Design the loop that a convertible hand truck is steered by. Its two legs run through a pair of sleeves, 400 mm apart, with 32.5 mm bores. Heights count along the legs from the sleeves' middle, with the truck upright.

- The sleeves reach to +46. A grip bracket sits on each leg from +46 to +114, held by M6 bolts across the legs at +66 and +104.
- The loop's top must lie between +250 and +400.
- The legs end at -564. Each takes a castor's plain stem, 26.2 mm across and 55 long, pinned by an M8 stud at -529.

To make a cart, the legs slide up 454 mm through the sleeves. A user then pulls with 200 N a leg at the loop's top. The loop counts toward a tight mass limit, is handled in all weathers, and must slide freely. One per truck, 20,000 a year.

The tube must slide in a 32.5 mm bore and take a 26.2 mm stem. A tube of 31.75 x 2.5 mm does both, with 0.75 mm of play outside and 0.55 inside.

With the handle raised, the pull acts about 756 mm above the sleeve's middle: 151 Nm. Over a section modulus of 1,559 mm³ that is 97 MPa, which 6061-T6 carries easily. The whole loop weighs about 1.2 kg.

The top's centreline stands at +302. A single arch from leg to leg would have a radius of 200 and start at +102, so the top 12 mm of each bracket, with its upper bolt, would sit on the bend, where the tube curves and flattens, and not on a straight, round leg. Two bends of 176 mm radius, with a short straight between them, start at +126, above the brackets. The radius is also gentle enough to bend the tube cold.

Bolt holes of 6.6 and 8.4 mm are drilled in a jig after bending, so that they line up across both legs. Anodising protects the surface.

The model, in CadQuery:

```python
"""Loop handle."""

import cadquery as cq

M6_HOLE = 6.6
LEG_X, LEG_D = 200, 31.75
LEG_WALL = 2.5
LEG_END, LOOP_TOP = -564, 302
LOOP_R = 176  # one arch from leg to leg would start inside the grip brackets; two bends start above them
CROSS_BOLT = -529
SLEEVE_L = 92
SADDLE_BOLTS = [20, 58]
CROSS_HOLE = 8.4

LEG_HOLES = [(CROSS_BOLT, CROSS_HOLE), *[(SLEEVE_L / 2 + z, M6_HOLE) for z in SADDLE_BOLTS]]

path = (
    cq.Workplane("XZ")
    .moveTo(LEG_X, LEG_END)
    .lineTo(LEG_X, LOOP_TOP - LOOP_R)
    .tangentArcPoint((LEG_X - LOOP_R, LOOP_TOP), relative=False)
    .lineTo(-LEG_X + LOOP_R, LOOP_TOP)
    .tangentArcPoint((-LEG_X, LOOP_TOP - LOOP_R), relative=False)
    .lineTo(-LEG_X, LEG_END)
)

loop = (
    cq.Workplane("XY", origin=(LEG_X, 0, LEG_END))
    .circle(LEG_D / 2)
    .circle(LEG_D / 2 - LEG_WALL)
    .sweep(path)
)
for z, d in LEG_HOLES:
    loop = loop.cut(cq.Workplane("YZ").moveTo(0, z).circle(d / 2).extrude(500, both=True))

result = loop
```
